- Shuts the opening under a field robot's wheel sprocket, so that fingers and stones stay out while soil and water can leave.
- Datum: the sprocket's axis.
- The chain sweeps a radius of 24 mm round it.
- Two upright legs stand either side, with inner faces 30 mm from the axis.
- Two plates close front and back, 20 mm apart; their lower edges are 30 mm below the axis.
- Two 5 mm steel dowels cross from plate to plate, 25 mm either side of the axis and 24.5 mm below it. A 25 mm washer under each leg reaches 2.5 mm into the opening, with its top 30 mm below the axis. Nothing else is there to hold the cover.
- A 1 mm wear strip on each leg starts 14 mm below the axis and needs something to stand on.
- Load: a pushing hand, thrown soil.
- 20 a year, outdoors.

At 20 a year no mould pays, and an arched block with cross slots suits powder printing, which needs no supports. PA12 doesn't rust and takes knocks.

The cover is 59.6 mm wide and 19.6 mm thick, so it has 0.2 mm to each leg and plate. The dowels run through two 5.4 mm eyes and hold it without a screw. Its underside lies 30 mm below the axis, flush on the legs' washers, and the eyes let it rise by 0.2 mm if it is printed a little too tall. An arc of 26.5 mm radius leaves 2.5 mm to the chain. Under the axis 3.5 mm of material remains.

Its two horns rise to 14 mm below the axis, where the wear strips stand on them.

Five slots, 4 mm wide and 14 mm long, let soil fall out and are too narrow for a finger. They are 7 mm apart, which leaves 3 mm webs. Chamfers of 0.5 mm at the eyes help the dowels in.

The part in FreeCAD (millimetres):

```python
"""Lower chain cover. Shuts the mouth under a wheel's sprocket; soil and water fall out through its slots.

The origin lies on the sprocket's axis, midway between the plates; y points down, and z along the axis.
"""

import FreeCAD as App
import Part
from FreeCAD import Vector

BAR = 20
LEAD_IN = 0.5
LEG_X = 40
PLATE_H = 60
DOWEL = 5
DOWEL_AT = (25, 24.5)
GUARD_PLAY = 0.2
COVER_R = 26.5
COVER_START = 14
COVER_SLOT, COVER_SLOTS, COVER_SLOT_PITCH = (14, 4), 5, 7
DOWEL_HOLES = [(way * DOWEL_AT[0], DOWEL_AT[1]) for way in (1, -1)]


def cover_body(top):
    """Fills the mouth between the legs, beyond the sprocket at the origin; the plates' dowels run through its eyes."""
    width = 2 * (LEG_X - GUARD_PLAY) - BAR
    half = BAR / 2 - GUARD_PLAY
    body = Part.makeBox(width, top - COVER_START, 2 * half, Vector(-width / 2, COVER_START, -half))
    body = body.cut(Part.makeCylinder(COVER_R, 2 * BAR, Vector(0, 0, -BAR)))
    corners = [e for e in body.Edges if e.BoundBox.ZLength > half]
    body = body.makeFillet(LEAD_IN, corners)
    eyes = [Part.makeCylinder(DOWEL / 2 + GUARD_PLAY, 2 * BAR, Vector(x, y, -BAR)) for x, y in DOWEL_HOLES]
    return body.cut(eyes)


def cover_slot(x):
    """A slot with round ends, long in z, that runs along y."""
    length, width = COVER_SLOT
    r = width / 2
    z = length / 2 - r
    profile = Part.Wire([
        Part.LineSegment(Vector(x + r, 0, -z), Vector(x + r, 0, z)).toShape(),
        Part.Arc(Vector(x + r, 0, z), Vector(x, 0, z + r), Vector(x - r, 0, z)).toShape(),
        Part.LineSegment(Vector(x - r, 0, z), Vector(x - r, 0, -z)).toShape(),
        Part.Arc(Vector(x - r, 0, -z), Vector(x, 0, -z - r), Vector(x + r, 0, -z)).toShape(),
    ])
    return Part.Face(profile).extrude(Vector(0, PLATE_H, 0))


cover = cover_body(PLATE_H / 2)
# The rims of the eyes are the only full circles
rims = [e for e in cover.Edges if isinstance(e.Curve, Part.Circle) and len(e.Vertexes) == 1]
cover = cover.makeChamfer(LEAD_IN, rims)
cover = cover.cut([cover_slot((i - (COVER_SLOTS - 1) / 2) * COVER_SLOT_PITCH) for i in range(COVER_SLOTS)])

result = cover
Part.show(result)
```
